The last stage of an oil diffusion pump is a nozzle that blows oil vapour sideways out of the jet stack into the foreline, and drives the pumped gas along against up to 0.6 mbar. It sits in a 99.4 mm hole in the side of an upright tube, 740 mm outside with a 1.5 mm wall, and points at a 265 mm port in the body, whose bore has a radius of 442 mm from the same axis; stack and nozzle are lowered through that bore together. Vapour reaches it at about 230 °C and 2.4 mbar, its narrowest section must be 50 cm², and one is needed for each of 100 pumps a year.

A throat of 50 cm² is a hole 80 mm across. I cut it in the flat end of a spun cup, so the throat is a plain round hole that does not depend on how the metal flowed. The cup is 1.5 mm stainless 304, as thick as the tube it is welded to, and is spun in two stages.

Behind the flat end comes a straight neck, 99 mm outside, which slips into the hole from outside. Because the tube is curved, its wall takes up 4.8 mm of the neck's length from crown to side. The neck is 16 mm long and keeps about 11 mm straight between its bends, enough for the weld all round.

From there the cone widens to 128 mm, so the vapour expands to (128 / 80)² = 2.6 times the throat's area. The mouth ends 428 mm from the pump's axis. Its corners clear the body's bore by 9 mm as the stack goes down.

The part in FreeCAD (millimetres):

```python
"""Ejector, drawn upright: z = 0 is the inside of its flat end, 358 mm from the pump's axis, and z points out toward the port."""

import math

import FreeCAD as App
import Part
from FreeCAD import Vector

JET_T, SPIN_R = 1.5, 4
EJECTOR_R = 48
EJECTOR_NECK = 16
EJECTOR_L = 70
EJECTOR_THROAT = 80
EJECTOR_MOUTH = 128

# The flare leans out from the vertical neck by this angle
FLARE = math.atan2(EJECTOR_MOUTH / 2 - EJECTOR_R, EJECTOR_L - EJECTOR_NECK)


def skin(offset):
    """Edges of the spun profile, moved outwards by offset, from throat to mouth."""
    # Bend from the floor into the neck
    c1 = Vector(EJECTOR_R - SPIN_R, 0, SPIN_R)
    r1 = SPIN_R + offset
    a = c1 + Vector(0, 0, -r1)
    a_mid = c1 + Vector(math.sqrt(0.5), 0, -math.sqrt(0.5)) * r1
    b = c1 + Vector(r1, 0, 0)

    # Bend from the neck into the flare
    c2 = Vector(EJECTOR_R + SPIN_R, 0, EJECTOR_NECK - SPIN_R * math.tan(FLARE / 2))
    r2 = SPIN_R - offset
    c = c2 + Vector(-r2, 0, 0)
    c_mid = c2 + Vector(-math.cos(FLARE / 2), 0, math.sin(FLARE / 2)) * r2
    d = c2 + Vector(-math.cos(FLARE), 0, math.sin(FLARE)) * r2

    start = Vector(EJECTOR_THROAT / 2, 0, -offset)
    end = Vector(EJECTOR_MOUTH / 2, 0, EJECTOR_L) + Vector(math.cos(FLARE), 0, -math.sin(FLARE)) * offset
    edges = [
        Part.LineSegment(start, a).toShape(),
        Part.Arc(a, a_mid, b).toShape(),
        Part.LineSegment(b, c).toShape(),
        Part.Arc(c, c_mid, d).toShape(),
        Part.LineSegment(d, end).toShape(),
    ]
    return edges, start, end


inner, inner_start, inner_end = skin(0)
outer, outer_start, outer_end = skin(JET_T)
mouth = Part.LineSegment(inner_end, outer_end).toShape()
throat = Part.LineSegment(outer_start, inner_start).toShape()

profile = Part.Face(Part.Wire(inner + [mouth] + outer[::-1] + [throat]))
result = profile.revolve(Vector(0, 0, 0), Vector(0, 0, 1), 360)
Part.show(result)
```
